- Body of a screw-in relief valve.
- Datum: its seating face on the block's counterbore floor; plus is outward.
- Block: 7/8-14 thread to −14.5, O-ring mouth 23.9 mm, counterbore 34 mm wide, 2.5 deep. Tightened by spanner to 35 Nm.
- Seat sleeve: 19.5 mm flange against an end face at −14, 17.47 mm pilot to −11.5, M17 × 1 thread to −5. Pushes outward with 4.1 kN.
- Poppet: 15.7 mm flange, its 30° edge at −2.5 when shut; must stop after 1.5 mm of lift.
- Spring 13 mm outside, up to 500 N.
- Follower 14.93 mm: front face travels from 34.5 to 27.2, halted there by a 15 × 1 wire ring.
- M12 × 1 adjuster: 13 mm collar must stop at 42.5. Its thread end goes in to 57, with a 6 mm locknut outside.
- Tank pressure inside; oil splashes outside.
- 1,500 a year.

A spanner must turn it, so I start from 25.4 mm hexagon bar in free-cutting steel, turn it and zinc plate it.

The bores step down from the inner end: 17.5 pilot, M17 × 1, 16, 15, then M12 × 1. All the inner pieces go in from that side, and the pilot is cut in one chucking with the 7/8-14 thread, so the sleeve runs true. The 30° cone between 16 and 15 mm stops the poppet's flange.

The ring groove is square where the wire bears. Its far side is a 20° ramp, so the follower's seal slides over it and the wire can be pushed out.

The weakest section under tightening, 1.25 mm thick, lies between the outer undercut and the M17 thread. Tightening to 35 Nm pulls about 7.9 kN: over 72 mm² that is 110 MPa. The seating face is left square at 25.3 mm for bearing area.

The barrel ends at 50.5, so the locknut still has thread with the adjuster fully in.

CAD program (build123d, mm):

```python
"""Relief housing."""

from collections import namedtuple
from math import cos, radians, sqrt, tan
from build123d import *

Port = namedtuple("Port", "thread pitch drill thread_depth depth mouth taper spot")
SAE10 = Port(22.225, 1.814, 20.5, 16.7, 23.2, 23.9, 15, 32)  # O-ring boss port, 7/8-14; only its thread diameter is used here
CAVITY = SAE10._replace(spot=34, thread_depth=14.5, depth=22.5)  # the block's hole for this valve; its tap runs out in an undercut in the block
LEAD = 30  # lead-in for O-rings, a side
BARREL_D, HEX_AF, HEX_FROM, HEX_TO, BARREL_END, BARREL_EDGE = 25, 25.4, 9, 25, 50.5, 0.8
NECK_D = 25.3  # its end is the shoulder, left square for bearing area; tightened to 35 Nm
HEX_R = HEX_AF / 2 / cos(radians(30))
HEX_EDGE = (HEX_R - BARREL_D / 2) * tan(radians(30))
STUD_END, UNDERCUT_D, UNDERCUT_W = -14, 19.5, 2.8
FINE = 1  # pitch of the sleeve's and the adjuster's threads
PILOT_BORE, PILOT_BORE_TO, PILOT_EDGE = 17.5, -11, 0.4  # centres the sleeve, true to the 7/8-14 thread
SLEEVE_THREAD, SLEEVE_TAP_TO = 17, -2.8
SPRING_BORE, BORE_END, REAM_SHORT, REAM_STOCK = 15, 42.5, 1, 0.3
LIFT = 1.5
FLANGE_D = 15.7
FLANGE_TO = -2
FLANGE_EDGE = 0.5
STOP_Z = FLANGE_TO - FLANGE_EDGE + LIFT  # here the housing's cone is as wide as the flange
SCREW_D = 12
TURNS_OUT = 1.3
TURNS_IN = 6
COLLAR_T = 1.5
PAD_T = 0.5
COLLAR_TO = BORE_END - TURNS_OUT * FINE
PAD_Z = COLLAR_TO - COLLAR_T - PAD_T
FOLLOWER_D = 14.93
FOLLOWER_L = 6
FOLLOWER_Z = PAD_Z - FOLLOWER_L
SNAP_WIRE = 1
FOLLOWER_EDGE = 0.5
SNAP_Z = FOLLOWER_Z - TURNS_IN * FINE + FOLLOWER_EDGE + (SPRING_BORE - FOLLOWER_D) / 2 - SNAP_WIRE / sqrt(2)
RAMP = 20  # far side of its groove: leads the follower's O-ring on, and lets the wire be pushed out


def turned(profile):
    """Revolves an outline of (diameter, z) or (diameter, z, fillet), closed along the z axis."""
    ends = [(0, profile[-1][1]), (0, profile[0][1])]
    outline = dict.fromkeys([(d / 2, z) for d, z, *_ in profile] + ends)
    with BuildPart() as part:
        with BuildSketch(Plane.XZ) as section:
            Polygon(*outline, align=None)
            for d, z, radius in (point for point in profile if len(point) == 3):
                fillet(section.vertices().sort_by_distance((d / 2, z))[0], radius)
        revolve(axis=Axis.Z)
    return part.part


def boss_stud(port, end, undercut_d, undercut_w):
    """Outline of the thread that goes into an O-ring boss, from its end to its shoulder."""
    run = (port.thread - undercut_d) / 2
    return [(undercut_d, end), (port.thread, end + run), (port.thread, -undercut_w - run),
            (undercut_d, -undercut_w), (undercut_d, 0)]


def stop_cone(d):
    """z at which the housing's lead-in, which also stops the poppet, is d across."""
    return STOP_Z + (FLANGE_D - d) / 2 / tan(radians(LEAD))


def snap_groove():
    """Outline of the stop ring's groove: square where the ring bears, ramped where the O-ring climbs out."""
    floor, near, far = SPRING_BORE + SNAP_WIRE, SNAP_Z - SNAP_WIRE / 2, SNAP_Z + SNAP_WIRE / 2
    return [(SPRING_BORE, near), (floor, near), (floor, far), (SPRING_BORE, far + SNAP_WIRE / 2 / tan(radians(RAMP)))]


core = SLEEVE_THREAD - FINE
with BuildPart() as housing:
    add(turned(boss_stud(CAVITY, STUD_END, UNDERCUT_D, UNDERCUT_W) + [
        (NECK_D, 0), (NECK_D, HEX_FROM),
        (2 * HEX_R, HEX_FROM + HEX_EDGE), (2 * HEX_R, HEX_TO - HEX_EDGE), (BARREL_D, HEX_TO),
        (BARREL_D, BARREL_END - BARREL_EDGE), (BARREL_D - 2 * BARREL_EDGE, BARREL_END)]))
    with BuildSketch():
        RegularPolygon(HEX_R, 6)
    extrude(amount=BARREL_END, both=True, mode=Mode.INTERSECT)
    add(turned([
        (PILOT_BORE + 2 * PILOT_EDGE, STUD_END), (PILOT_BORE, STUD_END + PILOT_EDGE), (PILOT_BORE, PILOT_BORE_TO),
        (SLEEVE_THREAD, PILOT_BORE_TO + (PILOT_BORE - SLEEVE_THREAD) / 2), (SLEEVE_THREAD, SLEEVE_TAP_TO),
        (core, SLEEVE_TAP_TO), (core, stop_cone(core)), (SPRING_BORE, stop_cone(SPRING_BORE)), *snap_groove(),
        (SPRING_BORE, BORE_END - REAM_SHORT), (SPRING_BORE - REAM_STOCK, BORE_END - REAM_SHORT),
        (SPRING_BORE - REAM_STOCK, BORE_END), (SCREW_D, BORE_END), (SCREW_D, BARREL_END)]), mode=Mode.SUBTRACT)

result = housing.part
```
